- 24 a year, for the stern of a two-piece ASA hull. The part laps the glued seam along the aft deck and down the transom.
- Datum: aft face of the aft bulkhead, and the keel.
- Deck skin 256.5 mm up at the bulkhead, rising 1.1° aft. The transom's top is at 339 aft; its foot leans 3° forward. The stern's underside is 100 up.
- Rebates in both halves: 5.2 mm deep from the seam, wall 2.5 mm inside the skin.
- A thruster pad laps the underside seam and ends at 318 aft.
- A 28 mm cross tube passes at about 96 aft, 190 up.
- The motor lead's 20 mm tube runs in the seam's plane from the bulkhead to 231 aft, 228 up.
- A sideways knock of 100 N on the thruster, whose axis is 45 up, pulls at the transom seam.
- Wet at times, 0 to 35 °C.

Two stretches of seam are left open here, deck and transom, so the frame is an angle and not a ring. The pad already covers the underside. I cut it in one piece from 10 mm ABS sheet; a joint at the top corner would sit where the two seams meet.

Its thickness fills the 10.4 mm of the two rebates with 0.2 mm on each side. The outer edge follows the skin at 2.65 mm, which is the rim plus a 0.15 mm glue line. Both legs are about 10 mm deep, and the deck leg stays well above the cross tube. It clears the motor lead's tube by about 6 mm at the bulkhead, so it can't grow much deeper. The transom leg stops 0.5 mm behind the pad.

That leg is about 150 mm long and gives each shell a 5 mm lap. If it took the whole knock alone, the glue would see 100 / (150 x 5) = 0.13 MPa on average. The knock lands about 135 mm below the leg's middle, though, and prises at its foot, which adds 6 x 100 x 135 / (5 x 150²) = 0.72 MPa. The 0.85 MPa there is still well under the several MPa that a structural glue holds on ABS and ASA.

The part in CadQuery (millimetres):

```python
"""Stern frame, drawn from the side: x runs aft from the bow and y up from the keel. The aft face of the aft bulkhead lies at x = 861."""

import math
import cadquery as cq

LENGTH = 1200
DECK_BOW, SHEER = 240, 1.1  # the deck's height at the bow, and its rise aft in degrees
STEM_RAKE, TRANSOM_RAKE, STEM_FOOT = 8.5, 3, -2
EDGE_R = 10
OVERHANG = 100  # underside of the stern
BOND = 0.15
RIM_WALL = 2.5
SEAT = RIM_WALL + BOND
BULKHEAD_T = 3
BAY_TO = 858
FRAME_T, FRAME_DEPTH = 10, 10  # frames behind the seam
PAD_L = 78
THRUSTER_Y = 1100
FLANGE_FROM = 2
FLANGE_TO = 78


def tan(degrees):
    return math.tan(math.radians(degrees))


def deck(y):
    return DECK_BOW + y * tan(SHEER)


def profile(inset):
    """Corners of the side view, inset all round: forefoot, heel of the transom, its top, stemhead."""
    def stem(z):
        return STEM_FOOT + z * tan(STEM_RAKE) + inset / math.cos(math.radians(STEM_RAKE))

    def transom(z):
        return LENGTH - (deck(LENGTH) - z) * tan(TRANSOM_RAKE) - inset

    head, tail = deck(stem(DECK_BOW)) - inset, deck(LENGTH) - inset
    return [(stem(inset), inset), (transom(inset), inset), (transom(tail), deck(transom(tail)) - inset), (stem(head), deck(stem(head)) - inset)]


PAD = cq.Vector(0, THRUSTER_Y + (FLANGE_FROM + FLANGE_TO) / 2, OVERHANG)

fore, deep = BAY_TO + BULKHEAD_T, SEAT + FRAME_DEPTH
floor, pad_end = OVERHANG + SEAT, PAD.y + PAD_L / 2 + 0.5
top, inner_top = profile(SEAT)[2], profile(deep)[2]
foot = (top[0] - (top[1] - floor) * tan(TRANSOM_RAKE), floor)

result = (
    cq.Workplane("XY")
    .polyline([(fore, deck(fore) - deep), inner_top, (pad_end, floor), foot, top, (fore, deck(fore) - SEAT)])
    .close()
    .extrude(FRAME_T)
    .edges("|Z")
    .filter(lambda e: e.Center().x > pad_end + 1)
    .fillet(EDGE_R - SEAT)
)
```
